When a wing panel slides onto a model aeroplane, its servo lead has to connect by itself. This part fixes the lead's three-pin plug in the panel's root. The plug is 8 × 2.6 mm and 14 long; its tip lies flush with the fuselage side of a 2 mm root rib, and its axis 6 mm above the wing's flat underside, where the wing is 20 mm thick. The fuselage's socket has a shroud, 9.8 × 4 mm outside, that slides 8 mm over the plug and may arrive half a millimetre off. Allow 10 N of push. The lead leaves the plug's outer end into a groove that is open below, and the plug is fitted from below too. There are two in each aeroplane, 3,000 a year.

The plug must not retreat when the socket pushes, and the shroud needs free room all round it. The holder is therefore a stepped channel, open below: wide for the shroud, narrower for the plug, and narrowest for the lead.

The shroud's room is 10.2 mm wide and 8.4 deep, with its roof 2.2 mm above the plug's axis, which gives 0.2 mm at the sides and the roof. Its mouth flares by a further 0.6 mm to gather a socket that arrives off line. Behind it, cheeks 8.2 mm apart set the plug's sides, with 0.1 mm for glue at each. The glue keeps the plug from dropping out, and from following the socket when the panel comes off. A 2 mm back wall takes the push, with a 4.8 mm slot for the lead.

The outside is 12.8 mm wide and 16 long. The first 2 mm are shallower and sit in the rib, so rib and plug are located together. The rest reaches down to 1 mm short of the wing's underside.

PLA suits the small steps. Printed on its roof, the channel faces up and needs no support.

CAD program (build123d, mm):

```python
"""Plug holder. About the aileron plug's tip: z runs outward, y down. Its nose sits in the rib; roof, cheeks and back wall set the plug."""

from build123d import *

GLUE = 0.1  # bond line
PLAY = 0.2  # at each side of the socket's shroud, and over it
MOUTH = 0.6  # flare at the channel's mouth, at each side and the roof
PLUG_W = 8
PLUG_T = 2.6
PLUG_L = 14
GROOVE_W = 2.4
HOLDER_W, HOLDER_L, HOLDER_ROOF, HOLDER_NOSE, HOLDER_SKIRT = 12.8, 16, 3.5, 2.8, 5  # the last three from the plug's middle
RIB_T = 2
SHROUD_L = 8
SHROUD_W = 9.8
SHROUD_T = 4
LEAD_IN = 0.4


def outline(plane, points, radius=0.0):
    with BuildSketch(plane) as sketch:
        Polygon(*points, align=None)
        if radius:
            fillet(sketch.vertices(), radius)
    return sketch.sketch


def block(x0, x1, y0, y1, z0, z1):
    return Solid.make_box(x1 - x0, y1 - y0, z1 - z0, Plane((x0, y0, z0)))


shroud_w, shroud_t = SHROUD_W / 2 + PLAY, SHROUD_T / 2 + PLAY
with BuildPart() as holder:
    add(block(-HOLDER_W / 2, HOLDER_W / 2, -HOLDER_ROOF, HOLDER_NOSE, 0, RIB_T))
    add(block(-HOLDER_W / 2, HOLDER_W / 2, -HOLDER_ROOF, HOLDER_SKIRT, RIB_T, HOLDER_L))
    add([block(-shroud_w, shroud_w, -shroud_t, HOLDER_SKIRT, 0, SHROUD_L + LEAD_IN),
         block(-PLUG_W / 2 - GLUE, PLUG_W / 2 + GLUE, -PLUG_T / 2, HOLDER_SKIRT, 0, PLUG_L),
         block(-GROOVE_W, GROOVE_W, -PLUG_T / 2, HOLDER_SKIRT, 0, HOLDER_L)], mode=Mode.SUBTRACT)
    # lead-in for the socket's shroud
    loft([outline(Plane.XY.offset(z), [(-shroud_w - grow, -shroud_t - grow), (shroud_w + grow, -shroud_t - grow), (shroud_w + grow, HOLDER_SKIRT),
                                       (-shroud_w - grow, HOLDER_SKIRT)]) for z, grow in ((0, MOUTH), (2 * MOUTH, 0))], mode=Mode.SUBTRACT)

result = holder.part
```
